Staff open the right side of a robot cart to reach a hand wheel, and technicians to reach plugs. Heights count from the floor, lengths from the arm's axis, forward positive. The opening runs from about −468 to 64 and from 402 to 827 mm high, rounded to a point at the rear; its front edge leans back to 52 at the top. Beside its sloping upper rear edge, the body cover has a shallow dip for the fingers. The body's side bends in plan only: 198 mm from the middle at 50, 240 at −130 and 264 at −480. At 25, two steel strikes end 7.2 mm under the outer face, 450 and 740 high, for magnets of 15 × 3 mm. At −345, 545 high, a steel lug with an M4 thread ends 4 mm under the face. The door must not rattle, and one common key should open it. 300 a year.

One screw and two magnets are enough for a door that weighs about 0.16 m² × 4 mm × 1.2 g/cm³ = 0.8 kg, so it needs no hinge, and it lifts away to leave the whole opening free.

It is formed from ABS V0 with a 4 mm wall, like a body cover, then routed to its outline and painted. The face curves in plan and is straight from top to bottom, which makes a shallow, simple tool. The edge stays 3 mm inside the opening, and about 4 at the front, so paint and temperature cannot jam it.

The wall thickness places the magnets: 4 mm of door, 0.2 of glue and 3 of magnet bring them exactly to the strikes. They are glued to a plain inner face.

The only hole is at the lug, near the narrow rear end. It is 5.5 mm and countersunk, for a flush shoulder screw that tightens on the lug and holds the door without squeezing it.

CAD program (build123d, mm):

```python
"""Right door. z counts from the floor, and the arm's axis is x = y = 0; the cart's right is -y.

The door is drawn turned by -5 degrees about z, so that y is square to its face; turn it by +5 to place it on the cart.
"""

import math
from collections import namedtuple
from functools import cache
from build123d import *

CLEAR = {2: 2.4, 2.5: 2.9, 3: 3.4, 4: 4.5, 5: 5.5, 6: 6.6, 8: 9, 10: 11, 12: 13.5}
POINT = 0.3  # height of a 118 degree drill point, in diameters
Drilling = namedtuple("Drilling", "place d depth tap thread flat sink ream pitch", defaults=(0, 0, False, 0, False, 0))


def sin(degrees):
    return math.sin(math.radians(degrees))


def cos(degrees):
    return math.cos(math.radians(degrees))


def facing(at, normal):
    """A place whose z points along the normal."""
    return Plane(origin=at, z_dir=normal).location


def plain(places, d, depth, **more):
    return [Drilling(place, d, depth, **more) for place in places]


def countersunk(places, size, depth):
    return plain(places, CLEAR[size], depth, sink=round(2.24 * size + 0.1, 1))


@cache
def drill_body(d, depth, tap, thread, flat, sink):
    mouth = [(tap / 2, 0), (tap / 2, -thread), (d / 2, -thread)] if tap else [(sink / 2, 0), (d / 2, (d - sink) / 2)] if sink else [(d / 2, 0)]
    foot = [(d / 2, -depth)] * (depth > thread) + [(0, -depth - (0 if flat else POINT * d))]
    return Solid.revolve(Face(Wire.make_polygon([(r, 0, z) for r, z in [(0, 1), (mouth[0][0], 1), *mouth[not sink:], *foot]])), 360, Axis.Z)


def drill(holes):
    """Cuts the holes in the part that is being built."""
    add([h.place * drill_body(*h[1:7]) for h in holes], mode=Mode.SUBTRACT)


def ease(t):
    t = min(max(t, 0), 1)
    return t * t * (3 - 2 * t)


def read_off(table, at):
    """A value between the rows of a table, which rise."""
    if at <= table[0][0]:
        return table[0][1]
    for (a, u), (b, v) in zip(table, table[1:]):
        if at <= b:
            return u + (v - u) * (at - a) / (b - a)
    return table[-1][1]


def steps(first, last, count):
    return [first + (last - first) * k / count for k in range(count + 1)]


def smooth(points, count=60):
    """Points along a spline through the given ones."""
    curve = Edge.make_spline([Vector(*p) for p in points])
    return [(p.X, p.Y) for p in curve.positions(steps(0, 1, count))]


SEAM = 2
COVER_WALL = 4
STRETCH = 6  # sections in one stretch of a cover's loft
SKIRT_TOP = 205
LAP = 5  # the side covers step in and reach up under the deck
STERN_STEP = (515, 585)
PLAN = [(162, 0), (160, 45), (150, 96), (128, 145), (92, 180), (50, 198), (-25, 219), (-130, 240), (-247, 254), (-360, 261), (-480, 264), (-620, 265), (-720, 265), (-765, 260), (-792, 241), (-822, 210)]
FLARE = [(-800, 38), (-500, 36), (-250, 31), (-100, 31), (50, 37), (128, 50), (162, 60)]  # x, and how far the foot of the body stands out
DOOR_TOP = [(48, 821), (-100, 825), (-235, 827), (-290, 811), (-332, 778), (-400, 706), (-450, 650), (-468, 612)]
DOOR_FOOT = [(-452, 575), (-400, 540), (-300, 497), (-200, 462), (-100, 432), (0, 410), (60, 402)]
CREASE = [(48, 846), (-100, 850), (-235, 852), (-305, 836), (-380, 785), (-460, 702), (-520, 630), (-540, 580), (-515, 535), (-430, 478), (-300, 418), (-150, 362), (0, 320), (100, 300), (170, 296)]
DECK_SEAM = [(-830, 795), (-770, 784), (-700, 776), (-600, 775), (-545, 785), (-450, 832), (-370, 873), (-310, 883), (-150, 875), (10, 867)]
DOOR_SKEW = 5  # a door's own y is square to the middle of its face
STERN_CREASE = [(-800, STERN_STEP[0]), (-420, 365)]
DOOR_SCOOP, DOOR_SCOOP_R, DOOR_SCOOP_DEPTH = ((-372, 762), (-444, 692)), 30, 11  # room for the fingers behind the door


@cache
def plan_line():
    return Edge.make_spline([Vector(*p) for p in PLAN], tangents=[Vector(0, 1), Vector(-0.7, -0.7)])


@cache
def plan_at(run):
    """Point and outward normal of the plan, so far along it from the nose; the right side counts negative."""
    line, side = plan_line(), math.copysign(1, run)
    point, way = line.position_at(abs(run) / line.length), line.tangent_at(abs(run) / line.length)
    return Vector(point.X, side * point.Y), Vector(way.Y, -side * way.X)


@cache
def plan_table():
    return [(plan_at(run)[0].X, run) for run in steps(plan_line().length, 0, 400)]


def run_at(x):
    return read_off(plan_table(), x)


@cache
def side_lines():
    """The door's edge and the crease, both carried on round the nose, and the deck's seam."""
    door = smooth(DOOR_TOP + DOOR_FOOT, 90)
    return [(300, door[0][1]), *door, (300, door[-1][1])], [(300, CREASE[0][1]), *smooth(CREASE, 70), (300, CREASE[-1][1])], smooth(DECK_SEAM)


def depth_in(line, x, z):
    """How far a point lies inside a line that is open toward the nose; negative outside."""
    nearest, inside = math.inf, False
    for (ax, az), (bx, bz) in zip(line, line[1:]):
        t = min(max(((x - ax) * (bx - ax) + (z - az) * (bz - az)) / ((bx - ax) ** 2 + (bz - az) ** 2), 0), 1)
        nearest = min(nearest, math.hypot(x - ax - t * (bx - ax), z - az - t * (bz - az)))
        inside ^= (az > z) != (bz > z) and ax + (z - az) * (bx - ax) / (bz - az) < x
    return nearest if inside else -nearest


@cache
def bulge(x, z):
    """How far the skin stands out from the plan: the crowned flank, less the hollow at the stern and the door's recess."""
    door, crease, seam = side_lines()
    height = min(max((z - SKIRT_TOP) / (read_off(seam, x) - SKIRT_TOP), 0), 1)
    hollow = 0.72 * ease((STERN_CREASE[1][0] - x) / 360) * ease((z - read_off(STERN_CREASE, x)) / (STERN_STEP[1] - STERN_STEP[0]))
    flank = (read_off(FLARE, x) + LAP) * (1 - height**3) * (1 - hollow) - LAP
    out, within = -depth_in(door, x, z), depth_in(crease, x, z)
    band = 0 if out <= 0 else 1 if within <= 0 else out / (out + within)
    scoop = DOOR_SCOOP_DEPTH * ease(1 - abs(depth_in(DOOR_SCOOP, x, z)) / DOOR_SCOOP_R)
    return flank * (band + ease(band)) / 2 - scoop


def skin_point(run, z):
    point, normal = plan_at(run)
    return point + normal * bulge(round(point.X, 3), z) + Vector(0, 0, z)


def door_point(run, z):
    return plan_at(run)[0] + Vector(0, 0, z)


def on_skin(x, z, side=1, depth=0, point=skin_point):
    """A place on a cover, or so deep under its face, with z pointing out."""
    run = side * run_at(x)
    along = point(run + 3, z) - point(run - 3, z)
    return facing(point(run, z), (along.Y, -along.X, 0)) * Pos(0, 0, -depth)


def skin(rows, first, last):
    """A shell, lofted through rows of points on its outer face; first and last are the normals of the end sections."""
    marks = [0]
    for a, b in zip(rows[0], rows[0][1:]):
        marks.append(marks[-1] + (b - a).length)
    sections = []
    for i, row in enumerate(rows):
        inner = []
        for j, point in enumerate(row):
            across = row[min(j + 1, len(row) - 1)] - row[max(j - 1, 0)]
            along = first if i == 0 else last if i == len(rows) - 1 else rows[i + 1][j] - rows[i - 1][j]
            inner.append(point - along.cross(across).normalized() * COVER_WALL)
        curves = [Edge.make_spline(points, parameters=marks) for points in (row, inner)]
        sections.append(Wire([curves[0], Edge.make_line(row[-1], inner[-1]), curves[1], Edge.make_line(inner[0], row[0])]))
    stretches = [Shell.make_loft(sections[k:k + STRETCH + 1]) for k in range(0, len(rows) - 1, STRETCH)]
    return Solid(Shell([Face(sections[0]), Face(sections[-1]), *(face for stretch in stretches for face in stretch.faces())])).fix()


def body_skin(runs, heights, point=skin_point):
    ends = [Vector(0, 0, 1).cross(plan_at(run)[1]) for run in (runs[0], runs[-1])]
    return skin([[point(run, z) for z in heights] for run in runs], *ends)


@cache
def door_skin():
    return Rot(0, 0, DOOR_SKEW) * body_skin(steps(run_at(95), run_at(-505), 24), steps(370, 860, 4), door_point)


def side_view(*runs):
    """An outline in the side view. Each run of points is a spline; straight lines join the runs."""
    runs = [[Vector(x, 0, z) for x, z in run] for run in runs]
    edges = []
    for run, following in zip(runs, runs[1:] + runs[:1]):
        edges += [Edge.make_spline(run)] if len(run) > 1 else []
        edges += [Edge.make_line(run[-1], following[0])] if run[-1] != following[0] else []
    return Face(Wire(edges))


def door_outline():
    edge = Edge.make_spline([Vector(x, 0, z) for x, z in DOOR_TOP + DOOR_FOOT])
    inside = [edge.position_at(t) + edge.tangent_at(t).cross(Vector(0, 1, 0)) * (SEAM + 1) for t in steps(0, 1, 40)]
    return side_view([(p.X * cos(DOOR_SKEW) - plan_at(run_at(p.X))[0].Y * sin(DOOR_SKEW), p.Z) for p in inside])


DOOR_LATCH = (-345, 545)
COVER_SCREW = (5, 12)  # the formed covers hang on countersunk shoulder screws, M4: the shoulder's diameter, and the whole length


def cover_screw_holes(places):
    return [hole._replace(d=COVER_SCREW[0] + 0.5) for hole in countersunk(places, 4, COVER_WALL + 1)]


def door_holes(side):
    return cover_screw_holes([Rot(0, 0, side * DOOR_SKEW) * on_skin(*DOOR_LATCH, side, 0, door_point)])


def handed(part, side):
    return part if side > 0 else mirror(part, Plane.XZ)


@cache
def make_door(side=1):
    if side < 0:
        return handed(make_door(), side)
    with BuildPart() as door:
        add(door_skin())
        extrude(door_outline(), 400, dir=(0, 1, 0), mode=Mode.INTERSECT)
        drill(door_holes(1))
    return door.part


result = make_door(-1)
```
